- Carries a swinging arm, overhung, in two ball bearings; the arm must have no play.
- Datum: the arm's middle plane, z = 0, on the pivot's axis.
- Arm: its drive plate has a reamed 10 mm bore from z = 11 to 19. An M5 screw on the axis comes from the arm's side and must clamp the plate.
- Fixed bracket: begins at z = 25, open to 19 mm diameter.
- Bearings: two 608, bore 8, inner rings at z = 27 to 34 and 45 to 52; land 12.5 across. They go into the bracket first.
- Preload: a wave washer, 8.1 x 12, lies on the last ring and gives 90 N when 1 mm high. It must be able to move that ring. An M6 flange nut holds it.
- Loads: 34 N at z = 0 and 90 N of rope pull at z = 14, at worst in the same direction.
- 75 a year.

Most of the work is in the journal. It is ground to 7.99 mm, so the inner rings slide on and the washer can still shift them. It ends at z = 53, and the nut seats there. That leaves the washer exactly 1 mm, so the preload doesn't depend on the fitter's hand.

A shoulder of 11.5 mm meets the first inner ring and stays inside its land. The relief beside it, 7.6 mm across, lets the grinding wheel run out and is the weakest section in bending. At its far end, z = 28.3, the moment is 34 x 28.3 + 90 x 14.3 = 2,250 Nmm, or 52 MPa. Tempered 42CrMo4 carries that easily and takes a good ground finish.

A 9.98 mm pilot centres the drive plate, and a 24 mm flange, 3 mm thick, gives it a square face. The pilot stops at z = 11.5, 0.5 mm short of the plate's far side, so the M5 screw clamps the plate and not the pilot. The shaft is turned from bar, with the journal ground last.

The part in FreeCAD (millimetres):

```python
"""Pivot shaft."""

import FreeCAD as App
import Part
from FreeCAD import Vector
from math import radians, tan

PITCH = {2: 0.4, 2.5: 0.45, 3: 0.5, 4: 0.7, 5: 0.8, 6: 1.0, 8: 1.25}
POINT = 118
UP = Vector(0, 0, 1)


def tapped(at, along, m, length):
    """The solid to cut for a blind tapped hole: thread, core hole and drill point."""
    d = round(m - PITCH[m], 2)
    depth = round(length + 3 * PITCH[m], 1)
    thread = Part.makeCylinder(m / 2, length, at, along)
    core = Part.makeCylinder(d / 2, depth, at, along)
    tip = Part.makeCone(d / 2, 0, d / 2 / tan(radians(POINT / 2)), at + along * depth, along)
    return thread.multiFuse([core, tip]).removeSplitter()


def half_section(*points):
    """The closed outline (radius, height) of a turned piece, in the XZ plane."""
    corners = [Vector(r, 0, z) for r, z in points]
    return Part.Face(Part.makePolygon(corners + corners[:1]))


LEAD = 0.4  # lead-in chamfer of bores and shaft ends
BEARING_BORE = 8
BEARING_W = 7
BEARING_Z = (27, 45)
JOURNAL_D, JOURNAL_RELIEF = BEARING_BORE - 0.01, (7.6, 1.3)  # ground to g6: the inner rings slide on it, so that the wave washer can move them
PILOT_D, FLANGE_D, FLANGE_T, SHOULDER_D, SHAFT_THREAD, SHAFT_END = 10, 24, 3, 11.5, 6, 63
WAVE_GAP = 1  # the nut seats on the journal's end and leaves this to the wave washer, which preloads the bearings
SECTOR_Z = (9, 19)
ARM_W = 22
CIRCLIP_Z = BEARING_Z[1] + BEARING_W
NUT_Z = CIRCLIP_Z + WAVE_GAP
SHAFT_RELIEF, SHAFT_RELIEF_D = (NUT_Z, NUT_Z + 2), 4.6

z0, z1, pilot, journal, stud = ARM_W / 2 + 0.5, SECTOR_Z[1], PILOT_D / 2 - 0.01, JOURNAL_D / 2, SHAFT_THREAD / 2
neck, start = JOURNAL_RELIEF[0] / 2, BEARING_Z[0] + JOURNAL_RELIEF[1]
section = half_section(
    (0, z0), (pilot - LEAD, z0), (pilot, z0 + LEAD), (pilot, z1),
    (FLANGE_D / 2, z1), (FLANGE_D / 2, z1 + FLANGE_T), (SHOULDER_D / 2, z1 + FLANGE_T),
    (SHOULDER_D / 2, BEARING_Z[0]), (neck, BEARING_Z[0]), (neck, start), (journal, start),
    (journal, NUT_Z - 0.3), (journal - 0.3, NUT_Z), (SHAFT_RELIEF_D / 2, NUT_Z),
    (SHAFT_RELIEF_D / 2, SHAFT_RELIEF[1]), (stud, SHAFT_RELIEF[1]),
    (stud, SHAFT_END - 0.7), (stud - 0.7, SHAFT_END), (0, SHAFT_END),
)
shaft = section.revolve(Vector(0, 0, 0), UP, 360)
shaft = shaft.cut(tapped(Vector(0, 0, z0), UP, 5, 10))

result = shaft
Part.show(result)
```
